Design the screw that presses a soft packing round the needle of a paint spray gun, and takes up its wear. Dimensions are in mm, measured forward from the rear face of the gun's head.

- Port in the aluminium head: M12 x 1 thread to 7, an 11 mm hole to 8.5, then a 118 degree cone
- Packing: 8.6 across and 5.9 long, seated in that cone with its rear end 4.9 from the face; it must not creep outward
- Needle: 3.0 across, passes through and slides
- 1 mm of advance for wear, set with an ordinary spanner while the gun stays assembled
- The trigger stands 18.5 behind the face
- The gun's barrel runs over the screw, 9 above the needle's axis
- Paint at 2 bar reaches the packing; thinner splashes outside
- 8,000 a year

The screw is turned from 12 mm hexagon brass bar, which just holds the M12 thread, and chromed against thinner and handling.

A cup in its front, 8.6 mm across and 2.7 mm deep, encloses the packing's rear part so that it can't creep outward. Ahead of the cup, 1.6 mm of the packing's side is bare at first setting, because the advance needs a gap there. In that gap the packing can still creep outward, by 1.2 mm at most, until the wall of the 11 mm hole stops it, so this need is met only in part. To meet it, the packing must fill that gap: it needs a rim 10.9 mm across between the cone and the nose, which leaves it only 0.05 mm to the wall. The screw can stay as it is: its nose then presses on the rim too, and still has its 1 mm to follow the packing as it wears. The nose ahead of the thread is 10.6 mm and enters the 11 mm hole. At first setting it stands 1 mm short of the cone, and at 1 mm pitch one turn uses that up.

The thread is 5.7 mm long and fully engaged. Behind it come a 2 mm relief and a 3 mm hexagon for the spanner. The hexagon starts 1.9 mm off the head's face, so it never stops the advance. Its corners pass 2.1 mm under the barrel, and the spanner goes on from below. The whole screw is 12.5 mm long, and its rear end stays about 13.6 mm clear of the trigger. The needle passes through a 3.3 mm bore.

Only the packing's squeeze keeps the screw from turning.

The part in CadQuery (millimetres):

```python
"""Packing screw. Its axis is X: x = 0 is the nose's front end, 7.6 inside the head's rear face at first setting, and X runs back toward the trigger."""

from math import cos, radians, tan
import cadquery as cq

RELIEF = 2
NEEDLE_WAY_D = 3.3
PACKING_D = 8.6
GLAND_HEX, GLAND_L, GLAND_NOSE_D, GLAND_CUP_L = 12, 12.5, 10.6, 2.7  # hexagon's flats, whole length, nose, depth of the packing's cup
THREAD_D, THREAD_PITCH, THREAD_START, THREAD_END = 12, 1, 1.8, 7.5  # along the piece's own axis

edge, root = 0.7 * THREAD_PITCH, round(THREAD_D - 1.5 * THREAD_PITCH, 1)
shoulder = THREAD_END + RELIEF


def hexagon(flats, start, end, cut=0.1):
    """Hexagon bar with its corners chamfered at 30 degrees; cut is the chamfer's depth as a share of the flats."""
    wide, edge = flats / cos(radians(30)) + 0.01 * flats, cut * flats * tan(radians(30))
    envelope = (
        cq.Workplane("XY")
        .polyline([
            (start, 0),
            (start, wide / 2 - cut * flats),
            (start + edge, wide / 2),
            (end - edge, wide / 2),
            (end, wide / 2 - cut * flats),
            (end, 0),
        ])
        .close()
        .revolve(360, (0, 0, 0), (1, 0, 0))
    )
    return (
        cq.Workplane("YZ")
        .workplane(offset=start)
        .polygon(6, flats / cos(radians(30)))
        .extrude(end - start)
        .intersect(envelope)
    )


# Nose, outside thread with its chamfer, and the relief between it and the shoulder
screw = (
    cq.Workplane("XY")
    .polyline([
        (0, 0),
        (0, GLAND_NOSE_D / 2),
        (THREAD_START, GLAND_NOSE_D / 2),
        (THREAD_START + edge, THREAD_D / 2),
        (THREAD_END, THREAD_D / 2),
        (THREAD_END, root / 2),
        (shoulder, root / 2),
        (shoulder, 0),
    ])
    .close()
    .revolve(360, (0, 0, 0), (1, 0, 0))
)
screw = screw.union(hexagon(GLAND_HEX, shoulder, GLAND_L))
screw = screw.cut(cq.Workplane("YZ").circle(PACKING_D / 2).extrude(GLAND_CUP_L))
screw = screw.cut(cq.Workplane("YZ").circle(NEEDLE_WAY_D / 2).extrude(GLAND_L))

result = screw
```
